Please design the sill under the side door of a tracked slope carrier. It fills the step between the hull's side and the door, which hangs further out, and catches the door's latch.

Datum: middle of the door opening, on the top edge of the hull's side, outer face; x outward, y along, z up. The hull's side is flat steel plate below z = 0. The door's outer face is at x = 64 and its lower edge at z = 3. Its latch bolt, 8 mm in x by 20 mm in y, comes down at x = 32, y = 0 to z = -11. Posts 19 mm thick stand on the hull beyond y = ±482, and above z = 3 beyond y = ±416; their feet pass below z = -140. Outside each post the round head of a lift arm turns about y = ±518, z = -50, at x = 36 to 55, and comes as near as y = ±476. Cage legs stand above z = 0 beyond y = ±406. The track comes as near as x = 99.

Customers want two M8 mounting points facing outward at x = 64, y = ±452, z = -40. Loads are light, but the track throws stones. We need 120 a year.

The sill has to bridge 64 mm from hull to door and stand up to stones, without dies. I laser-cut it from 3 mm S355 and bend it twice.

The top flange runs from the hull's edge out to the door's plane. A 90 mm upright face follows, and a lower flange bent by 54° slopes back to the hull's side at z = -135, 5 mm above the posts' feet. Welded on along both edges, it makes a closed box with the hull, which is far stiffer than an open ledge of the same sheet. The posts leave only 3 mm above the last 59 mm of the top flange at each end, so the upper weld stops there.

It is 950 mm long and stops 7 mm short of each post. The heads of the lift arms turn 1.3 mm off its ends, but they face the hollow, 6 mm from the nearest steel, so the ends must stay open. The top flange has a slot of 11 × 28 mm for the latch bolt, with 1.5 mm to spare on each flat side and 4 mm at each end. The hollow below gives the bolt its depth. Two 9 mm holes in the upright face take the M8 screws, with weld nuts behind.

The part in FreeCAD (millimetres):

```python
"""Sill. The origin is the machine's centre on the ground; the brief's datum lies at x = 296, y = 0, z = 640."""

import math
import FreeCAD as App
import Part
from FreeCAD import Vector

GAUGE_14, GAUGE_11 = 1.9, 3.04
BEND_R = {GAUGE_11: 6}
CLEAR = {8: 9}
TUB_X = 296
TUB_Z = 640
SILL_X, SILL_Y, SILL_Z = 360, 475, 550
SILL_SCREWS = [(-452, 600), (452, 600)]  # y, z; they close two mounting points
DOOR_X = 360
LATCH_DEPTH = 30


def edges_at(shape, points):
    """The edges along y whose middles lie at these points (x, z)."""
    return [e for e in shape.Edges
            if any((e.CenterOfMass - Vector(x, 0, z)).Length < 1e-3 for x, z in points)]


# Bent sheet, first with sharp bends
t, r = GAUGE_11, BEND_R[GAUGE_11]
end_x, end_z = TUB_X + 1.8, SILL_Z - 45
angle = math.atan2(SILL_X - end_x, SILL_Z - end_z)  # of the lower bend
outer = [(SILL_X, TUB_Z), (SILL_X, SILL_Z)]
inner = [(SILL_X - t, TUB_Z - t), (SILL_X - t, SILL_Z + t * math.tan(angle / 2))]
line = [
    (TUB_X, TUB_Z),
    *outer,
    (end_x, end_z),
    (end_x - t * math.cos(angle), end_z + t * math.sin(angle)),
    *reversed(inner),
    (TUB_X, TUB_Z - t),
]
points = [Vector(x, -SILL_Y, z) for x, z in line]
profile = Part.Face(Part.makePolygon(points + points[:1]))
sill = profile.extrude(Vector(0, 2 * SILL_Y, 0))
sill = sill.makeFillet(r + t, edges_at(sill, outer))
sill = sill.makeFillet(r, edges_at(sill, inner))

# Slot for the latch bolt
bolt = DOOR_X - GAUGE_14 - LATCH_DEPTH
slot = Part.makeBox(11, 28, 6, Vector(bolt - 5.5, -14, TUB_Z - 5))
upright = [e for e in slot.Edges if e.BoundBox.ZLength > 5]
slot = slot.makeFillet(2, upright)

# Screw holes
holes = [Part.makeCylinder(CLEAR[8] / 2, 16, Vector(SILL_X - 8, y, z), Vector(1, 0, 0))
         for y, z in SILL_SCREWS]

result = sill.cut([slot] + holes)
Part.show(result)
```
